This bumper closes the nose of a tracked pool cleaner between its tub and its upper shell, and ties the two together. With x forward from mid-wheelbase and z up from the floor, it screws from the front to two upright seats at x = 160.5, y = ±129, z = 108. The shell's edge lies at z = 143, level with two bosses that rest on the bumper and take 3.5 mm screws from below at x = 146, y = ±62. The tub's upper edge lies at z = 124 with its outer face at x = 157, and the fenders over the tracks end at x = 134, where their upper face curves down at a radius of 117 about x = 90, z = 50. The side frames, which carry the seats, have a rim of radius 72.5 about x = 90, z = 77.5. Tracks begin at y = ±137.5, and a soft brush below reaches x = 192.5 and z = 85. When the robot is lifted, up to 120 N passes from the shell through the bumper. Little water may leak in round the joints. It sees chlorine and sun, and 20,000 are needed a year.

Sun and chlorine on a visible part point to ASA, and the closed, curved form to injection moulding. The wall is 2.5 mm. In plan the face is a shallow bow that reaches x = 181, so the brush, 11.5 mm further out, meets a wall first.

The band's sides are laid out at y = ±135.9 and round off toward the face. They lie 0.6 mm inside those of the brow, which pass the tracks' lugs, at x = 134 and z = 136, at y = ±136.5, 1 mm from the tracks. A track can shift inward by 0.25 mm on its wheel, and the wheel by 0.3 mm on its axle, 0.55 mm together. That leaves 0.45 mm for moulding tolerances. A band laid out at y = ±137.1 would stand at ±136.95 beside the lugs, only 0.55 mm from the tracks, which leaves nothing, so a track could rub on it.

The lifting load enters through two pads 3.2 mm thick under the shell's screws and leaves through the two front screws. There the floor is 2.2 mm thick, so each screw bears with 60 / (3.5 x 2.2) = 8 MPa. The front screws' heads lie sunk in wells, where nothing catches on them.

Against leaks, a shelf runs across just 0.1 mm above the tub's edge, a cheek stands over each side wall, and the upper ends carry on the line of the fenders. The ledge under the shell falls by 0.6° toward the face for draft, so the shell's edge stands up to 0.4 mm clear of it. That leaves about 80 mm² open across the nose, 3% of the cleaner's 22 x 144 mm intake, which is little. Shelf, cheeks and ribs thicken toward the face, so they draw off the core.

The model, in CadQuery:

```python
"""Front bumper. It is screwed under the front shell, and comes off with it."""

import math
import cadquery as cq

DRAFT = 0.6
SIDES = (-1, 1)  # right, left
TAPPING = {3.5: (2.8, 3.9, 7.6, 6.6, 2.9)}
AXLE_X, AXLE_Z = 90, 77.5
WALL_Y = 125
TUB_WALL = 3.3
TUB_END_Z = 124
TUB_NOSE = 157
FENDER_UNDER, FENDER_Z, SHELL_GAP = 163.7, 167, 0.2  # the shelf over each track shuts the tub against the shell
FRAME_R = 72.5
FRAME_Y = 136.5
BUMPER_SCREW_Y, BUMPER_WALL, BUMPER_BACK, BUMPER_SEAT_THICK = 129, 2.5, 134, 2.2
BUMPER_SEAT, SEAT_HALF, SEAT_Y = (160.5, 108), 3.3, 132.6  # on the side frames, at the nose
BANDS = {113: (178, 440, 34), 119: (180, 440, 34), 138: (176.5, 440, 33), 144: (169.5, 460, 30)}
BROWS = {100: (167.5, 2400, 4), 106: (171.5, 1500, 6), 112: (178.5, 800, 11), 118: (181, 560, 14), 125: (176.5, 460, 12), 132: (168, 460, 8),
         140: (156, 460, 4)}
SHELL_WALL, SKIRT_Z, ARCH_Z, ARCH_R = 3, 143, 160, 110
NOSE_SCREWS = [(146, s * 62) for s in SIDES]
SHELL_ROWS = {136: (162, 5, 1100, 171.5, 450, -157.5, 700, 54, 26),
              180: (146.5, 5, 780, 165, 440, -138.5, 650, 47, 32),
              238: (120.5, 5, 450, 136, 400, -114, 550, 48, 40)}


def lean(depth, draft=DRAFT):
    """How far a drafted wall moves over that depth."""
    return abs(depth) * math.tan(math.radians(draft))


def slab(x0, x1, y0, y1, z0, z1, draft=DRAFT):
    """A block with that section at x0, narrowing toward x1."""
    width, height, d = y1 - y0, z1 - z0, lean(x1 - x0, draft)
    wedge = cq.Solid.makeWedge(width, x1 - x0, height, d, d, width - d, height - d)
    return cq.Workplane(obj=wedge).rotate((0, 0, 0), (0, 0, 1), -90).translate((x0, y1, z0))


def both_sides(shape):
    return shape.mirror("XZ", union=True)


def disc(r, x, y=0, turn=0):
    """A round face, with the seam of its edge at that angle."""
    face = cq.Face.makeFromWires(cq.Wire.makeCircle(r, cq.Vector(0, 0, 0), cq.Vector(0, 0, 1)))
    return face.moved(cq.Location((x, y, 0), (0, 0, 1), turn))


def by_x(face):
    return sorted(face.Vertices(), key=lambda v: v.X)


def oval(line, grow=0):
    """A plan of four long arcs with round corners."""
    half, widest, side_r, nose, nose_r, tail, tail_r, front, back = line
    plan = disc(nose_r + grow, nose - nose_r, turn=180).intersect(disc(tail_r + grow, tail + tail_r))
    for side in SIDES:
        plan = plan.intersect(disc(side_r + grow, widest, side * (half - side_r), -90 * side))
    face = plan.Faces()[0]
    face = face.fillet2D(front + grow, by_x(face)[-2:])
    face = face.fillet2D(back + grow, by_x(face)[:2])
    return face.outerWire()


def shell_room():
    """What the shell's leaning walls leave free for the fenders and the bumpers' rims."""
    inset = SHELL_WALL + SHELL_GAP
    rows = [oval(row, -inset).moved(cq.Location((0, 0, z))) for z, row in SHELL_ROWS.items()]
    return cq.Workplane(obj=cq.Solid.makeLoft(rows))


def bumper_plan(z, reach, bow, corner, half, inset):
    back, front = half - inset + lean(BUMPER_BACK - 90, 1), half - inset - lean(200 - BUMPER_BACK, 1)
    sides = cq.Wire.makePolygon([(90, -back, 0), (200, -front, 0), (200, front, 0), (90, back, 0)], close=True)
    face = disc(bow, reach - bow, turn=180).intersect(cq.Face.makeFromWires(sides)).Faces()[0]
    face = face.fillet2D(corner - inset, by_x(face)[-2:])
    return face.outerWire().moved(cq.Location((0, 0, z)))


def bumper_loft(rows, half, inset, ruled):
    """A body through those rows; with an inset it is the room inside, and runs out below."""
    levels = list(rows)
    near = zip(levels[:1] + levels[:-1], levels[1:] + levels[-1:])
    walls = [inset * math.hypot(1, (rows[a][0] - rows[b][0]) / (a - b)) for a, b in near]
    plans = [bumper_plan(z - (0.1 * inset if z == levels[0] else 0), rows[z][0] - wall, *rows[z][1:], half, inset)
             for z, wall in zip(levels, walls)]
    return cq.Workplane(obj=cq.Solid.makeLoft(plans, ruled))


def bumper_body(inset=0):
    """A band that sweeps round under the shell's edge, on a brow that rolls over the side frames and tucks under. +x is outward."""
    # The band's sides lie inside the brow's, which pass the tracks 1 clear
    return (
        bumper_loft(BANDS, FRAME_Y - 0.6, inset, True)
        .union(bumper_loft(BROWS, FRAME_Y, inset, False))
        .intersect(slab(BUMPER_BACK - inset, 200, -150, 150, 80, SKIRT_Z - inset))
    )


def bumper_mouth():
    """The end of the tub's opening, which the ledge leaves free."""
    return (
        cq.Workplane("XY", origin=(100, -117, 136))
        .box(40.2, 234, 24, centered=False)
        .edges("|Z").fillet(16)
    )


def behind_bumper():
    """The room of the side frames, and of their seats."""
    x, z = BUMPER_SEAT
    frames = cq.Workplane("XZ").center(AXLE_X, AXLE_Z).circle(FRAME_R + 0.4).extrude(170, both=True)
    seats = both_sides(slab(130, x, WALL_Y - 0.8, SEAT_Y + 0.7, 70, z + SEAT_HALF + 0.7))
    return frames.union(seats)


def bumper_screw_cones(d, x, length):
    """A round post or well at each side screw, d across at x and wider toward the bumper's face."""
    cone = cq.Solid.makeCone(d / 2, d / 2 + lean(length, 2), length,
                             cq.Vector(x, BUMPER_SCREW_Y, BUMPER_SEAT[1]), cq.Vector(1, 0, 0))
    return both_sides(cq.Workplane(obj=cone))


CHEEK_Y = (WALL_Y - TUB_WALL, WALL_Y - 0.8)


def over_bumper():
    """The shell's room over the bumper."""
    block = cq.Workplane("XY", origin=(BUMPER_BACK, -160, SKIRT_Z - 1.5)).box(180 - BUMPER_BACK, 320, 171.5 - SKIRT_Z, centered=False)
    return shell_room().intersect(block)


def under_arch(lift, y):
    """What lies under the shell's arch, raised by lift, and to the left of y."""
    side = (
        cq.Workplane("XY", origin=(0, 0, 130))
        .polyline([(120, y - lean(BUMPER_BACK - 120)), (180, y + lean(180 - BUMPER_BACK)), (180, 170), (120, 170)])
        .close()
        .extrude(50)
    )
    arch = cq.Workplane("XZ").center(AXLE_X, ARCH_Z - ARCH_R).circle(ARCH_R + lift).extrude(200, both=True)
    return arch.intersect(side)


def behind_rim(floor=SKIRT_Z - 0.9):
    """The hollow under the end of the left fender."""
    over_ledge = (
        cq.Workplane("XZ")
        .polyline([(120, floor), (180, floor + lean(60)), (180, 180), (120, 180)])
        .close()
        .extrude(-170)
    )
    return under_arch(FENDER_UNDER - ARCH_Z + 0.8, CHEEK_Y[1]).intersect(over_ledge)


def bumper_rib(x, y0, y1, z0, z1):
    """A rib of that section at its free edge x, which thickens toward the bumper's face."""
    return slab(x, 190, y0, y1, z0, z1, draft=-DRAFT)


# With the tub and the fenders it shuts the pump's chamber, so that the water must come through the basket
inner, outer = CHEEK_Y
seat_x, seat_z = BUMPER_SEAT
core = bumper_body(BUMPER_WALL / 2)

# The ends of the fenders
rim = under_arch(FENDER_Z - ARCH_Z, inner).intersect(over_bumper()).cut(behind_rim(SKIRT_Z - 3))
guard = (
    bumper_body()
    .union(both_sides(rim))
    .cut(bumper_body(BUMPER_WALL))
    .cut(bumper_mouth())
    .cut(both_sides(behind_rim()))
)

# A shelf on the tub's edge, a cheek on each of its side walls, ribs under the ledge, and bosses for the screws
shelf = bumper_rib(TUB_NOSE - TUB_WALL, -inner - 1, inner + 1, TUB_END_Z + 0.1, TUB_END_Z + 2)
cheeks = both_sides(bumper_rib(BUMPER_BACK, inner, outer - 0.4, TUB_END_Z + 0.4, SKIRT_Z))
ribs = both_sides(bumper_rib(TUB_NOSE - TUB_WALL + 0.5, 105.2, 106.8, TUB_END_Z + 0.6, SKIRT_Z))
bosses = bumper_screw_cones(11.4, seat_x, 20 + BUMPER_SEAT_THICK)
for wall in (shelf, cheeks, ribs, bosses):
    guard = guard.union(wall.intersect(core))

# The heads lie sunk in the brow
wells = bumper_screw_cones(TAPPING[3.5][3] + 0.8, seat_x + BUMPER_SEAT_THICK, 20)
screw_holes = (
    cq.Workplane("YZ", origin=(seat_x + BUMPER_SEAT_THICK - 3, 0, 0))
    .pushPoints([(s * BUMPER_SCREW_Y, seat_z) for s in SIDES])
    .circle(TAPPING[3.5][1] / 2)
    .extrude(4)
)
guard = guard.cut(behind_bumper()).cut(wells).cut(screw_holes)

NOSE_PAD_Z = SKIRT_Z - 3.2

for x, y in NOSE_SCREWS:
    pad = bumper_rib(x - 5, y - 5, y + 5, NOSE_PAD_Z + lean(5), SKIRT_Z)
    rib = bumper_rib(TUB_NOSE - TUB_WALL + 0.5, y - 0.8, y + 0.8, TUB_END_Z + 1, SKIRT_Z)
    post = cq.Solid.makeCone(4, 4 - lean(1), 1, cq.Vector(x, y, SKIRT_Z - 1), cq.Vector(0, 0, 1))
    guard = guard.union(pad.intersect(core)).union(rib.intersect(core)).union(cq.Workplane(obj=post))

nose_holes = (
    cq.Workplane("XY", origin=(0, 0, NOSE_PAD_Z - 0.1))
    .pushPoints(NOSE_SCREWS)
    .circle(TAPPING[3.5][1] / 2)
    .extrude(SKIRT_Z - NOSE_PAD_Z + 0.1)
)

result = guard.cut(nose_holes)
```
